A small rocking lever, 8.6 mm wide with a 3.54 mm hard bore, needs an axle across an aluminium housing. Measured from the lever's middle, the housing grips with a 3.5 mm H7 seat from 5.3 to 9 mm on each side; one side is blind at 9 mm, while the other opens into a 4.2 mm hole with a screw plug whose inner end stands at 16 mm. The lever loads the axle with up to 212 N as it swings 28 degrees. Fitters must be able to take it out from the plug's side to renew seals; 500 a year.

The axle has to be hard for the lever, tight in aluminium, and still removable from a blind hole. I turn it from 16MnCr5, case-harden it and grind it centreless to 3.51 mm, m6, for a transition fit in the seat.

It is 25 mm long, from the blind end to the plug, so the plug keeps it from creeping out. Only the parts beside the lever are tight, which keeps the pull low.

An M2 thread, 4 mm deep, in the outer end takes a drawing screw. That end is masked during hardening so the thread stays tough. The thread lies well outside the loaded length.

With supports 14.3 mm apart, the bending moment is 212 × (14.3/4 − 8.6/8) = 530 N·mm, or 125 MPa on the 3.51 mm section. Chamfers of 0.3 mm lead it into both seats.

The model, in CadQuery:

```python
"""Pivot pin. Its outer, threaded end is z = 0 and its blind end z = -25; the lever's middle lies at z = -16."""

import math
import cadquery as cq

PITCH = {2: 0.4, 2.5: 0.45, 3: 0.5, 4: 0.7, 5: 0.8}
DRILL_POINT = 140
LEAD_IN = 0.3
MOUTH = 0.2
PIVOT_SEAT, PIVOT_L, PULL_THREAD = 3.5, 25, 4  # a pin ground to m6 in an H7 seat
PIVOT_D = PIVOT_SEAT + 0.01


def point_of(d):
    """Length of a drill's point."""
    return d / 2 / math.tan(math.radians(DRILL_POINT / 2))


def core_of(m, depth):
    """Diameter and depth of the tap drill under a thread of that depth."""
    return round(m - PITCH[m], 2), round(depth + 2 * PITCH[m], 1)


def tapped(m, depth):
    """A blind metric thread."""
    core, core_depth = core_of(m, depth)
    return (
        cq.Workplane("XZ")
        .polyline([
            (0, 0),
            (m / 2 + MOUTH, 0),
            (m / 2, -MOUTH),
            (m / 2, -depth),
            (core / 2, -depth),
            (core / 2, -core_depth),
            (0, -core_depth - point_of(core)),
        ])
        .close()
        .revolve(360, (0, 0), (0, 1))
    )


def round_bar(d, length, edge):
    """A bar from z = 0 to -length with chamfered ends."""
    return cq.Workplane("XY").circle(d / 2).extrude(-length).edges("%CIRCLE").chamfer(edge)


# Once the plug is out, a screw in the pin's M2 thread draws it from the seat, which frees the lever
pin = round_bar(PIVOT_D, PIVOT_L, LEAD_IN).cut(tapped(2, PULL_THREAD))

result = pin
```
